- Keeps fingers and hair away from the rollers and wire on the left side of a solder feeder, while the operator watches the wire run.
- Datum: the drive roller's axis; y to the rear, z up.
- It seats on two spacers, 8 mm across, at (y -1, z 36) and (y -1, z -20.5), each with an M3 screw through it.
- To be covered: two guide blocks spanning y -16 to 22, with the rollers between them, from the lower block's middle at z -20.5 to z 42. The rollers span y -21 to 8, and the front one moves out to y -24.3 while the lever is pushed.
- The feeder's side plate, which carries blocks and rollers, lies 35 mm behind the guard's inner face.
- A lever between guard and side plate has a finger pad from z 52 to 64, which the operator pushes to load wire.
- A thumb that slips may press the top edge with 20 N.
- Quantity: 300 a year. Air with flux fumes, at room temperature.

The wire has to be seen, so the guard is clear acrylic, 2 mm thick, cut by laser. The laser leaves a clean edge. Once the guard has its bends (below), it is annealed at 80 °C, because flux fumes can craze acrylic that is under stress.

It spans y -28 to 26, which is 12 and 4 mm past the guide blocks, and stops a hand that comes from the left. A flat guard wouldn't stop a finger that comes round the side: the front roller reaches y -21, 1 mm short of a flat guard's edge at y -22, and front and rear would be open over the 35 mm to the side plate. So the guard has a lip down each side, from z 42 to its lower edge, bent back 32 mm over a hot wire, with the inner faces at y -26 and y 24. That leaves 3 mm to the side plate, and 1.7 mm to the front roller with the lever pushed. At the front the feeder's cover ends the side plate at y -20, 6 mm behind the lip, so down to z -5 the slot there is 6.7 mm wide, still too narrow for a finger. The front lip stands 13 mm in front of the upper block and 10 mm in front of the lower one, so past the lip alone a finger would still get in from above or below. It therefore also has two tabs, folded to the rear: one on top, at z 42 to 44, that reaches y -17 and ends 24 mm behind the guard's inner face, 2 mm short of the lever; and one along its lower edge that reaches y -19. They leave 4 and 3 mm to their blocks, and the upper one stays 1.5 mm in front of the wire sensor. Both start 3 mm behind the guard's inner face, clear of the lip's own bend. One gap is left: below z -5 the feeder's cover curls away to the rear, and the slot behind the front lip grows to 10 mm at the lower block, so a finger can still get in there from the right, under the cover. Before it is made, the guard needs a third tab, folded to the rear from the back edge of the front lip, from z -20.5 to -7, that reaches y -19. The model below still lacks it. Above the lips the guard narrows to y -22 to 20, so that it stays flat there. The top ends at z 55. That leaves the upper 9 mm of the lever's pad free for a thumb.

The top edge overhangs the upper screw by 19 mm. A 20 N push gives 20 × 19 = 380 N mm on a section of 38.6 x 2 mm, with the lips left out, or 15 MPa on average; acrylic breaks near 70, which leaves room for the peak at the hole.

The top corners are rounded to 5 mm, the bends have an inner radius of 2 mm, and the two holes are 3.4 mm.

The part in FreeCAD (millimetres):

```python
"""Feeder guard, bent from 2 mm sheet and annealed: x here is the brief's y, y is its z, and the face at z = 2 lies on the spacers."""

import math
import FreeCAD as App
import Part
from FreeCAD import Vector

CLEAR = {2.5: 2.9, 3: 3.4, 4: 4.5, 5: 5.5, 6: 6.6, 8: 9}
INLET_Z = 36
OUTLET_Z = -20.5
GUARD_SCREW_Y = -1
GUARD_FRONT, GUARD_REAR, GUARD_LOW = -28, 26, OUTLET_Z - 5
LIP_TOP, LIP_END = 42, 34  # the lips end 3 mm short of the side plate
TAB_START, TAB_END = 5, 26  # the upper tab ends 2 mm short of the lever


def rect(x0, x1, y0, y1, r=0):
    return [(x0, y0, r), (x1, y0, r), (x1, y1, r), (x0, y1, r)]


def outline(corners):
    """A face through corners (x, y) or (x, y, radius)."""
    points, runs = [Vector(c[0], c[1], 0) for c in corners], []
    for k, p in enumerate(points):
        a = (points[k - 1] - p).normalize()
        b = (points[(k + 1) % len(points)] - p).normalize()
        r, half = (*corners[k], 0)[2], a.getAngle(b) / 2
        if r:
            reach = r / math.tan(half)
            middle = (a + b).normalize() * (r / math.sin(half) - r)
            runs.append((p + a * reach, p + middle, p + b * reach))
        else:
            runs.append((p,))
    edges = []
    for run, following in zip(runs, runs[1:] + runs[:1]):
        if len(run) > 1:
            edges.append(Part.Arc(*run).toShape())
        if (following[0] - run[-1]).Length > 1e-6:
            edges.append(Part.LineSegment(run[-1], following[0]).toShape())
    return Part.Face(Part.Wire(edges))


def prism(axis, corners, start, end):
    """Extrudes an outline along y (corners in x, z) or z (x, y)."""
    face = outline(corners)
    way = Vector(0, 0, 1)
    if axis == "y":
        face.rotate(Vector(0, 0, 0), Vector(1, 0, 0), 90)
        way = Vector(0, 1, 0)
    face.translate(way * start)
    return face.extrude(way * (end - start))


def pierced(points, d, start, end):
    """Laser-cut holes."""
    return [Part.makeCylinder(d / 2, end - start, Vector(x, y, start)) for x, y in points]


corners = rect(-22, 20, GUARD_LOW, 55, 5)
# Seen from above: the whole rear lip, and the bend of the front one
lips = [(GUARD_FRONT, TAB_START), (GUARD_FRONT, 0, 4), (GUARD_REAR, 0, 4), (GUARD_REAR, LIP_END),
        (GUARD_REAR - 2, LIP_END), (GUARD_REAR - 2, 2, 2), (GUARD_FRONT + 2, 2, 2), (GUARD_FRONT + 2, TAB_START)]
# Seen from the left: the front lip's two ends, with their tabs
low_tab = [(GUARD_FRONT, GUARD_LOW, 4), (-19, GUARD_LOW), (-19, GUARD_LOW + 2), (GUARD_FRONT + 2, GUARD_LOW + 2, 2)]
top_tab = [(GUARD_FRONT + 2, LIP_TOP, 2), (-17, LIP_TOP), (-17, LIP_TOP + 2), (GUARD_FRONT, LIP_TOP + 2, 4)]

clear = prism("z", corners, 0, 2).multiFuse([
    prism("y", lips, GUARD_LOW, LIP_TOP),
    prism("z", low_tab + top_tab, TAB_START, TAB_END),
    prism("z", low_tab + [(GUARD_FRONT + 2, LIP_TOP), (GUARD_FRONT, LIP_TOP)], TAB_END, LIP_END),  # beside the lever, without the upper tab
]).removeSplitter()
for hole in pierced([(GUARD_SCREW_Y, z) for z in (INLET_Z, OUTLET_Z)], CLEAR[3], 0, 2):
    clear = clear.cut(hole)

result = clear
Part.show(result)
```
